Levels are measured forward from the axis of a sliding spindle in a dial hardness tester.

- Turns the slide of a bronze rack into rotation: module 0.3, 20°, pitch line 2.95 mm from the spindle's axis. The rack is round, so at the pitch line its teeth reach 1.4 mm either side of level 0.
- This part's axis crosses 5.23 mm from the spindle's axis.
- It carries a brass wheel of 58 teeth, bore 2.5 mm, 1.5 mm thick, back face at level 5.3. The wheel drives an 11-tooth pinion, which must turn once per 2.5 mm of slide.
- Bearings: ruby jewels with 1.0 mm bores, 1 mm thick, inner faces at levels -2.5 and 9.5.
- Rack force: 2.6 N in a knock, and an estimated 18 N for an instant when the spindle snaps back.
- 8,000 a year.

The ratio settles the teeth: 2.5 x 58 / 11 / (0.3π) = 13.99, so 14. At that number a standard pinion is undercut. I shift the teeth out by 0.12 mm, which the given axis distance allows with 0.06 mm to spare.

The piece is turned from O1 steel, hobbed, hardened to 56 HRC and ground on its pivots. The teeth run from level -1.8 to 5.3, so they cover the rack's pitch line, and their front ends form the wheel's shoulder. The steps beyond are smaller than the 3.7 mm root, which lets the hob run out.

The wheel's seat is 2.52 mm, a press fit with a tapered lead-in.

The pivots are 0.965 mm, with 0.15 mm of end play at each jewel. At 18 N the rear one carries 13.8 N, 0.65 mm from its shoulder: 9 N mm, or about 100 N/mm², modest for hardened steel.

CAD program (build123d, mm):

```python
"""Rack pinion."""

from math import acos, cos, degrees, pi, radians, sin, tan
from build123d import *

EDGE = 0.3
PRESS = 0.02
MODULE, PRESSURE_ANGLE, BACKLASH = 0.3, 20, 0.03
SHIFT = 0.4  # the pinions are shifted out, the wheels in
RACK_PINION_TEETH = 14
WHEEL_T, WHEEL_BORE = 1.5, 2.5
ARBOR_D = 2
PIVOT_D, PIVOT_L, END_SHAKE = 0.965, 1.2, 0.15
PLATE_SEAT = 9.5
COCK_FACE = -2.5
HAIR_LEVEL = 8
RACK_PINION_BACK = -1.8
WHEEL_BACK = 5.3
COLLET_L = 2


def polar(r, angle):
    return (r * cos(radians(angle)), r * sin(radians(angle)))


def outline(corners, ease=fillet):
    """A face through corners (x, y) or (x, y, size of the rounding or chamfer)."""
    with BuildSketch() as face:
        with BuildLine():
            Polyline([c[:2] for c in corners], close=True)
        make_face()
        for x, y, size in (c for c in corners if len(c) == 3):
            ease(face.vertices().sort_by_distance((x, y, 0))[0], size)
    return face.sketch


def half_section(*corners):
    """The face to revolve about z, through corners (diameter, z) or (diameter, z, chamfer)."""
    return Plane.XZ * outline([(d / 2, *rest) for d, *rest in corners], chamfer)


def gear(teeth, shift, z):
    """The section of an involute gear at height z, with a tooth on +x."""
    pitch_r = MODULE * teeth / 2
    base_r, root_r, tip_r = pitch_r * cos(radians(PRESSURE_ANGLE)), pitch_r + (shift - 1.25) * MODULE, pitch_r + (shift + 1) * MODULE
    foot_r, thickness = max(base_r, root_r), MODULE * (pi / 2 + 2 * shift * tan(radians(PRESSURE_ANGLE))) - BACKLASH

    def involute(r):
        roll = acos(min(base_r / r, 1))
        return tan(roll) - roll

    def flank(r, tooth, side):
        half = thickness / (2 * pitch_r) + involute(pitch_r) - involute(r)
        return polar(r, 360 * tooth / teeth + side * degrees(half))

    with BuildSketch(Plane.XY.offset(z)) as face:
        with BuildLine():
            for tooth in range(teeth):
                for side in (-1, 1):
                    ThreePointArc([flank(r, tooth, side) for r in (foot_r, (foot_r + tip_r) / 2, tip_r)])
                    if root_r < base_r:
                        Line(flank(root_r, tooth, side), flank(base_r, tooth, side))
                RadiusArc(flank(tip_r, tooth, -1), flank(tip_r, tooth, 1), -tip_r)
                RadiusArc(flank(root_r, tooth, 1), flank(root_r, tooth + 1, -1), -root_r)
        make_face()
    return face.sketch


def arbor(back_jewel, steps, tip=((PIVOT_D, PLATE_SEAT - END_SHAKE + PIVOT_L, 0.1),)):
    """The half section of an arbor, in levels: a pivot at each end, and steps (diameter, level) between the shoulders."""
    back, front = back_jewel + END_SHAKE, PLATE_SEAT - END_SHAKE
    return half_section((0, back - PIVOT_L), (PIVOT_D, back - PIVOT_L, 0.1), (PIVOT_D, back), (ARBOR_D, back), *steps,
                        (steps[-1][0] if steps else ARBOR_D, front, EDGE / 2), (PIVOT_D, front), *tip, (0, tip[-1][1]))


def wheel_seat(next_d):
    """The wheel's seat, then its tapered lead-in, which ends in a step down to next_d."""
    seat_d, end = WHEEL_BORE + PRESS, HAIR_LEVEL - COLLET_L / 2
    return [(seat_d, WHEEL_BACK), (seat_d, WHEEL_BACK + WHEEL_T), (seat_d - EDGE / 3, end), (next_d, end)]


with BuildPart() as pinion:
    revolve(arbor(COCK_FACE, [(ARBOR_D, WHEEL_BACK), *wheel_seat(ARBOR_D)]))
    extrude(gear(RACK_PINION_TEETH, SHIFT, RACK_PINION_BACK), WHEEL_BACK - RACK_PINION_BACK)

result = pinion.part
```
